A roller chain between two axles 152 mm apart has no adjustable centres, so something must press its upper run down and take up wear. Heights are from the axles' centres: the run would lie at 12.3 mm, and has to be held at 4.5 midway, where its plates reach 3 mm higher. An M6 screw comes down through the deck, whose underside is at 25.4, with its axis 1 mm beside the chain's middle. The chassis wall stands 7.4 mm from that axis on the chain's side, and the yoke of the lifted magnet comes within 7.5 mm of it on the other. The chain is 7.9 mm wide over its pins and moves at 9 mm/s, either way, in dust and with little grease. In reverse this run is the tight one, and pushes up with as much as 170 N. We need 400 a year.

An idler sprocket would need a pin, a bearing and a bracket. At 9 mm/s a sliding block is enough, and acetal slides on steel with little grease.

The block is a plain cylinder, 13 mm across and 14 tall, turned from rod. Being round, it works at any angle, so the screw can turn it without upsetting anything. Across the chain it reaches 6.5 mm each way from the screw, which leaves 0.9 mm to the wall and 1 mm to the yoke. Even with the 1 mm offset it covers the 7.9 mm over the pins.

The sole has a 2 mm radius at its edge, because the chain arrives and leaves at about 6 degrees and its plates would catch on a sharp corner. The M6 thread is 7.5 mm deep. Below the drill's point 2.5 mm of acetal is left to wear. With its sole on the chain, the block's top stays about 3.4 mm under the deck.

The part in OpenSCAD (millimetres):

```openscad
// Chain shoe. z runs up the screw's axis from the sole, which stands 8 mm above the axles' centres.

$fn = 96;

PITCH = [[3, 0.5], [4, 0.7], [5, 0.8], [6, 1.0], [8, 1.25], [10, 1.5]];  // ISO metric coarse
TAP_DRILL = [[3, 2.5], [4, 3.3], [5, 4.2], [6, 5.0], [8, 6.8]];
SHOE = [13, 14];  // diameter, height
SHOE_R = 2;
SHOE_CHAMFER = 1;
SHOE_THREAD = 7.5;
eps = 0.01;

module bore(d, depth) {
    translate([0, 0, -depth])
        cylinder(d = d, h = depth + eps);
}

// A blind hole that ends in the point of a 118 degree drill.
module drilled(d, depth) {
    rotate_extrude()
        polygon([
            [0, -depth - d / 2 / tan(59)],
            [d / 2, -depth],
            [d / 2, eps],
            [0, eps]
        ]);
}

function drill_depth(m, thread) = thread + 2.5 * lookup(m, PITCH);

module tapped(m, thread) {
    drilled(lookup(m, TAP_DRILL), drill_depth(m, thread));
    bore(m, thread);
}

// A rod on the sole, with a rounded lower rim and a chamfered upper one.
module body(d, h, r, c) {
    rotate_extrude()
        polygon(concat(
            [[0, 0]],
            [for (a = [-90 : 5 : 0]) [d / 2 - r + r * cos(a), r + r * sin(a)]],
            [[d / 2, h - c], [d / 2 - c, h], [0, h]]
        ));
}

// on a set screw in the deck, which presses it on the upper run
module shoe() {
    difference() {
        body(SHOE[0], SHOE[1], SHOE_R, SHOE_CHAMFER);
        translate([0, 0, SHOE[1]])
            tapped(6, SHOE_THREAD);
    }
}

shoe();
```
